Two of these carry a robot's tipping deck, laden with 600 kg, on its hinge. 80 a year.

- Datum: the hinge's axis; x rearward, z up, deck level.
- Deck plate: underside at z 153.1.
- Cross tubes, 31.75 high, directly under the plate: the front one ends at x -807.8, the rear one starts at x 331.8. The middle one, 31.75 square, crosses at x -524.
- Hinge boss: 31.75 diameter, at the datum.
- A cross plate meets the girder's side at x -262, from z 38 up.
- Load on each: 2.9 kN spread over the deck's length. An actuator adds 3.75 kN rearward, 16 degrees above level, through middle tube and cross plate.
- Room: an electronics case below reaches z -54 between x -416 and -110. When the deck is tipped 45 degrees, the girder passes over a fixed plate at x 120 to 123, 60 below the axis.
- Rain, mud, rough handling.

Deck and hinge are 153 mm apart in height, and the actuator pushes mostly lengthwise. The girder must therefore be a beam under the deck with a deep frame down to the hinge. A single laser-cut plate of 3 mm S355 gives both, with no joints inside.

Ahead of the frame the beam is 65 mm deep, and it tapers to the front tube's height. At the cross plate a leg nearly 60 mm wide goes down to a lower chord, which runs back to the hinge. A strut rises from there to carry the tail. The window between them saves weight.

The leg meets the beam with a 40 mm radius and the chord with 30, since stress gathers there. I estimate about 190 MPa at the knee against a yield of 355, to be confirmed by a load test.

The lowest edge stays above z -32, clear of the case. A notch for the middle tube leaves 33 mm of beam below it, and the boss has 0.1 mm all round for its weld.

The model, in build123d:

```python
"""Deck girder, drawn flat about the hinge's axis: x rearward, y up (the brief's z). The plate's thickness lies along z, half to each side."""

import math
from build123d import *

PLATE = 3.04
SHEET = 1.9
SEAM = 0.1
EDGE_BREAK = 0.3
DECK_FRONT = -886
DECK_REAR = 410
DECK_TOP = 155
DECK_UNDER = DECK_TOP - SHEET
TUBE_H = 31.75
TUBE_W = 76.2
FRONT_TUBE, MID_TUBE, REAR_TUBE = DECK_FRONT + 2 + TUBE_W / 2, DECK_FRONT + 362, DECK_REAR - 2 - TUBE_W / 2
KNEE_R, HEEL_R = 40, 30  # where the girder's leg meets its beam and its lower chord
BOSS_D = 31.75


def outline(points):
    """A polygon; a third number rounds that corner."""
    corners = [Vector(*p[:2]) for p in points]
    arcs, ends = [], []
    for k, (point, corner) in enumerate(zip(points, corners)):
        if len(point) == 2:
            ends.append((corner, corner))
            continue
        back, on = (corners[k - 1] - corner).normalized(), (corners[(k + 1) % len(corners)] - corner).normalized()
        half, r = math.radians(back.get_angle(on)) / 2, point[2]
        ends.append((corner + back * r / math.tan(half), corner + on * r / math.tan(half)))
        arcs.append(Edge.make_three_point_arc(ends[-1][0], corner + (back + on).normalized() * (r / math.sin(half) - r), ends[-1][1]))
    lines = [Edge.make_line(a[1], b[0]) for a, b in zip(ends, ends[1:] + ends[:1]) if (a[1] - b[0]).length > 1e-6]
    face = Face(Wire(arcs + lines))
    return Sketch([face if face.normal_at().Z > 0 else -face])


def cut_edges(piece, thick, but=()):
    """Where the two sides of a sheet end: at its outline, its windows and its holes. but: the diameters of holes to leave out."""
    sides = [face for face in piece.faces() if 2 * face.area > thick * sum(edge.length for edge in face.edges())]
    borders = [edge for face in sides for edge in face.edges() if not (edge.is_closed and round(2 * edge.radius, 2) in but)]
    return [edge for edge in borders if borders.count(edge) == 1]


brushed = True

front, rear = FRONT_TUBE + TUBE_W / 2 + SEAM, REAR_TUBE - TUBE_W / 2 - SEAM
notch, tube_low = TUBE_H / 2 + SEAM, DECK_UNDER - TUBE_H
with BuildPart() as girder:
    with BuildSketch():
        add(outline([(front, DECK_UNDER), (front, tube_low), (MID_TUBE - 60, 88, 100), (-276, 88, KNEE_R), (-258, -8, 12), (28, -32, 28), (160, 115, 40), (rear, tube_low), (rear, DECK_UNDER),
                     (MID_TUBE + notch, DECK_UNDER), (MID_TUBE + notch, tube_low - SEAM), (MID_TUBE - notch, tube_low - SEAM), (MID_TUBE - notch, DECK_UNDER)]))
        add(outline([(-221, 117, 10), (-207, 28, HEEL_R), (10, 30, 20), (92, 117, 10)]), mode=Mode.SUBTRACT)  # between leg, lower chord and strut
        Circle(BOSS_D / 2 + SEAM, mode=Mode.SUBTRACT)
    extrude(amount=PLATE / 2, both=True)
    if brushed:
        chamfer(cut_edges(girder.part, PLATE), EDGE_BREAK)

result = girder.part
```
